Between the robot's top cover and its canopy stands the camera mast, with leads inside it. Hide both, and keep rain off them.

Datum: the cover's level top, on the mast's axis.
- The level top is 75 mm wide to each side at 105 ahead, 70 at 10 behind and 64 at 88 behind. It ends 116 behind.
- The canopy's tray lies 96 mm up and is bonded on.
- Mast: within x ±53 and 52 mm ahead and behind.
- Lidar: 100 mm across, axis 135 ahead, from below the cover to 76 mm up. It must keep 210 degrees of view forward.
- M4 threads lie in a metal shelf 5 mm below the datum, at x ±42, 68 ahead and 78 behind. The 3.2 mm cover between has 8.5 mm holes and rests on soft foam.

The mast carries the cameras, so this part bears only the tray and two light trims round the lidar. Outdoors; 100 needed yearly.

The neck is a tube with 3 mm walls, 96 mm high, that follows the cover's level top close to its edge. Its front stands 104 mm ahead of the mast's axis and wraps the back of the lidar with 1 mm of air. The front corners are 62 mm out, only 31 mm behind the lidar's axis, so about 230 degrees stay free.

Four lugs inside the foot, 5 mm thick, carry the screws. Their holes are 8.5 mm, not 4.5: a metal sleeve through lug and cover stands on the shelf and takes the screw's force. Otherwise the screws would squeeze plastic and foam, and slacken.

ASA bears sun and rain. Its walls are vertical and its lugs lie on the bed, so it prints upright without supports, and is then sanded and painted.

The part in build123d (millimetres):

```python
"""Neck. Hides the mast.

Z counts from the floor: the brief's datum, the cover's level top, is at HUMP_Z. Ahead is -Y.
"""

import math
from build123d import *

WALL = 3
HUMP_Z = 420
TRAY_Z = 516
LIDAR_Y = -135
LIDAR_D = 100
NECK = [(0, -104, 0), (62, -104, 3), (73, -88, 6), (66, 60, 100), (60, 92, 12), (42, 104, 12)]
NECK_SCREWS, NECK_LUG = [(-42, 78), (42, 78), (-42, -68), (42, -68)], 5
SLEEVE_HOLE = 8.5


def both_sides(half):
    """A plan outline from its left half."""
    return half + [(-p[0], *p[1:]) for p in half[::-1] if p[0]]


def rounded(corners):
    """A face from corners (x, y, radius)."""
    points = [Vector(c[0], c[1]) for c in corners]
    ends = []
    for a, p, b, c in zip(points[-1:] + points, points, points[1:] + points[:1], corners):
        r, u, v = c[2] if len(c) > 2 else 0, (a - p).normalized(), (b - p).normalized()
        half = math.radians(u.get_angle(v)) / 2
        ends.append((p + u * (r / math.tan(half)), p + (u + v).normalized() * (r / math.sin(half) - r), p + v * (r / math.tan(half))) if r else (p, None, p))
    edges = []
    for (start, mid, end), following in zip(ends, ends[1:] + ends[:1]):
        edges += ([Edge.make_three_point_arc(start, mid, end)] if mid else []) + [Edge.make_line(end, following[0])]
    face = Face(Wire(edges))
    return face if face.normal_at().Z > 0 else -face


def prism(corners, plane, start, end):
    """The outline on that plane, from start to end along its normal."""
    return Solid.extrude(plane.offset(start) * rounded(corners), plane.z_dir * (end - start))


def level(z):
    return Plane.XY.offset(z)


def holes(plane, spots, d, depth):
    """Plain holes into the piece under that plane."""
    add([Solid.make_cylinder(d / 2, depth, Plane(plane.from_local_coords((x, y, 0)), z_dir=-plane.z_dir)) for x, y in spots], mode=Mode.SUBTRACT)


def turned(profile):
    """The section (r, z), turned about Z."""
    return Solid.revolve(Plane.XZ * rounded(profile), 360, Axis.Z)


def broken(r, z0, z1, edge):
    """A cylinder's line with its ends chamfered inward, or outward for a negative edge."""
    return [(r - edge, z0), (r, z0 + abs(edge)), (r, z1 - abs(edge)), (r - edge, z1)] if edge else [(r, z0), (r, z1)]


def ring(bore, d, z0, z1, edge=0, mouth=0):
    """A plain ring or, without a bore, a round; edge and mouth break its outer and inner edges."""
    return turned(broken(d / 2, z0, z1, edge) + broken(bore / 2, z0, z1, -mouth)[::-1])


def block(x0, x1, y0, y1, z0, z1, r=0):
    return prism([(x0, y0, r), (x1, y0, r), (x1, y1, r), (x0, y1, r)], Plane.XY, z0, z1)


lidar = Pos(0, LIDAR_Y)
outline = rounded(both_sides(NECK)[1:])
with BuildPart() as neck:
    extrude(level(HUMP_Z) * outline, amount=TRAY_Z - HUMP_Z)
    room = offset(outline, -WALL, mode=Mode.PRIVATE).face() - lidar * Face(Wire.make_circle(LIDAR_D / 2 + 1 + WALL))
    extrude(level(HUMP_Z) * room, amount=TRAY_Z - HUMP_Z, mode=Mode.SUBTRACT)
    for x, y in NECK_SCREWS:
        add(block(*sorted((x - math.copysign(8, x), x + math.copysign(28, x))), y - 8, y + 8, HUMP_Z, HUMP_Z + NECK_LUG) & Solid.extrude(level(HUMP_Z) * outline, (0, 0, 10)))
    holes(level(HUMP_Z + NECK_LUG), NECK_SCREWS, SLEEVE_HOLE, NECK_LUG)
    add(lidar * ring(0, LIDAR_D + 2, HUMP_Z, TRAY_Z), mode=Mode.SUBTRACT)

result = neck.part
```
